One finger of a microplate gripper rides on this sliding jaw, which must withstand 20 N pushing the finger outward at x 167, z −49. Measured from the wrist axis (x), the gripper's centre plane (y) and the chassis's underside (z), with the jaw 18 mm from shut, a rail carriage at x 65, y 32.6 offers a face at z −10 with four M3 threads, 3 mm deep, 15 mm apart in x and 10 mm in y; a rack that drives the jaw along y has its back at x 50 and M2 screws at y 37 and 43, z −15.5; and the finger's M3 screws and spacers meet y 57 at x 61.5 and 68.5, z −13.5. Shut, the jaw stops against its opposite on the centre plane, and 28.5 mm further out against the shell's inner wall at y 58, which is open from x 52.2 to 75.6; the shell's floor is at z −18, and 150 jaws are needed a year.

Three neighbours and two stops have to meet in the 8 mm between carriage and shell floor. I mill the jaw from 6061-T6 and anodise it.

The grip's moment is 20 N × (167 − 65) mm = 2.04 N m. On finger screws 7 mm apart that is a couple of about 290 N, so they enter a solid end block, 10.5 mm thick, with threads 6.5 mm deep.

The web under the carriage is 3.5 mm thick. M3 × 6 screws then reach 2.5 mm into the 3 mm threads, and their heads lie in a pocket. Beside it a 4.5 mm rib takes the rack's screws; a rib 0.5 mm thicker would foul the carriage screws' heads. The push on the finger acts 37 mm below the web and bends it with 0.75 N m. Over the web's 20.5 mm of width beside the rib that is 18 MPa, and 6061-T6 yields at about 275 MPa.

The inner end, at y 18, reaches the centre plane when shut. A shoulder at y 47.5 reaches the shell's wall after 10.5 mm outward, while the narrower end block passes through the opening. The underside clears the floor by 0.5 mm.

The model, in OpenSCAD:

```openscad
// Left jaw.

$fn = 96;

JAW_SHUT = -18;  // 76 to 133 between the pads: an SBS plate is 127.76 x 85.48, and from 80.5 wide above its flange
JAW_OPEN = 10.5;
SPACER_H = 3;
WALL = 2;
GRIP_HALF = 60;
JAW_X = 65;
JAW_Y = 32.6;
JAW_Z = -10;
JAW_WEB = 3.5;
PINION_Z = -9;
RACK_X = 45;
RACK_HOLES = [[37, -6.5], [43, -6.5]];      // y, z from the pinion
FINGER_HOLES = [[61.5, -13.5], [68.5, -13.5]];  // x, z

low = JAW_Z - 7.5;
seat = JAW_X - 10.5;
shoulder = GRIP_HALF - WALL - JAW_OPEN;
end = GRIP_HALF - SPACER_H;
corner_r = 2.2;
eps = 0.01;

module patch(x0, x1, y0, y1) {
    translate([x0, y0]) square([x1 - x0, y1 - y0]);
}

module outline() {
    // rounds the inner corner at the shoulder
    offset(r = -corner_r) offset(delta = corner_r) {
        patch(RACK_X + 5, JAW_X + 10, -JAW_SHUT, shoulder);
        patch(seat, JAW_X + 10, -JAW_SHUT, end);
    }
}

// cut away: the pocket for the carriage screws' heads, and the underside of the inner end; the rib left standing is the rack's seat
module rack_seat() {
    translate([0, 0, low - eps])
        linear_extrude(JAW_Z - JAW_WEB - low + eps) {
            patch(0, 100, 0, 26);
            offset(r = corner_r) offset(delta = -corner_r)
                patch(seat, 100, 0, shoulder - 1);
        }
}

module finger_hole(d, depth) {
    translate([0, end + eps, 0])
        rotate([90, 0, 0])
            cylinder(d = d, h = depth + eps);
}

difference() {
    translate([0, 0, low])
        linear_extrude(JAW_Z - low) outline();

    rack_seat();

    for (x = [-7.5, 7.5], y = [-5, 5])
        translate([JAW_X + x, JAW_Y + y, low - eps])
            cylinder(d = 3.2, h = JAW_Z - low + 2 * eps);

    for (p = RACK_HOLES)
        translate([RACK_X + 5 - eps, p[0], PINION_Z + p[1]])
            rotate([0, 90, 0])
                cylinder(d = 2, h = 4.5 + 2 * eps);

    for (p = FINGER_HOLES)
        translate([p[0], 0, p[1]]) {
            finger_hole(3, 6.5);
            finger_hole(2.5, 8);
        }
}
```
